Two slip clutches protect the gears of a toy robot. In each, a gear with ridges on its face is pressed against a disc that turns with the shaft. The disc is wanted here: two a robot, 400,000 a year.

- Shaft: steel, 2.0 mm in diameter under the disc, with a shoulder up to 3.0 mm level with the gear's face.
- Gear: acetal, greased, loose on the shaft's 3.0 mm step with 0.06 mm of play to each side.
- Gear's ridges: four at 90°, radially from 1.9 to 4 mm, 1.4 wide at the foot, 0.3 at the crest, 0.55 high.
- Space from the gear's face to the next fixed part: 2.4 mm in one clutch, 2.5 in the other. The disc may rub there.
- 13 mm of clear diameter.
- It carries 21 mN m, at which the clutch slips, and a steady 4 N that pushes it away from the shoulder.
- An operator without training must get it to the right depth.

One disc has to suit both clutches, so the tighter space counts: 2.3 mm thick, with 0.1 left. At 8.4 mm across it covers the ridges, which end at 4 mm radius.

Four grooves match the ridges with 0.04 mm of clearance and run out through the rim, so no closed end can foul a ridge there. Their inner ends are closed, at 1.8 mm radius: the gear's play lets a ridge come in to 1.84, and with only 0.04 of clearance there too, the ends would lie at 1.86, where it could catch by 0.02. Beginning at 1.8, the grooves still leave land beyond the shoulder's 1.5. The land inside them meets the shaft's shoulder, which sets the depth when the disc is pressed on.

The bore is 1.94, an interference of 0.06 on the plain shaft, to hold both the torque and the spring's 4 N; that needs a test. A 0.2 lead-in starts it straight.

The disc is acetal like the gear. Dry, the two would squeak and wear; the grease lets them slide well. Both faces bear, so the mould parts in the middle of the rim and the gate sits there too, where a stub does no harm.

The part in OpenSCAD (millimetres):

```openscad
// Clutch disc.

$fn = 96;

SHAFT_D = 2;
PRESS = 0.06;
LEAD = 0.2;
CLUTCH_DISC_D = 8.4;
CLUTCH_DISC_T = 2.3;
eps = 0.01;

// A through bore with a lead-in at z = 0.
module bore(d, lead) {
    translate([0, 0, -1])
        cylinder(d = d, h = CLUTCH_DISC_T + 2);
    translate([0, 0, -eps])
        cylinder(r1 = d / 2 + lead + eps, r2 = d / 2 - eps, h = lead + 2 * eps);
}

// The slip clutch's four ridges.
module dogs(z, grow) {
    start = 1.9 - 2.5 * grow; // grooves begin further in, for the gear's play on its shaft
    end = 4 + 9 * grow;
    for (a = [0, 90, 180, 270])
        rotate([0, 0, a])
            translate([start, 0, 0])
                rotate([90, 0, 90])
                    linear_extrude(height = end - start)
                        polygon([
                            [-0.9 - grow, z - 0.2],
                            [0.9 + grow, z - 0.2],
                            [0.15 + grow, z + 0.55 + grow],
                            [-0.15 - grow, z + 0.55 + grow]
                        ]);
}

difference() {
    cylinder(d = CLUTCH_DISC_D, h = CLUTCH_DISC_T);
    dogs(0, 0.04);
    bore(SHAFT_D - PRESS, LEAD);
}
```
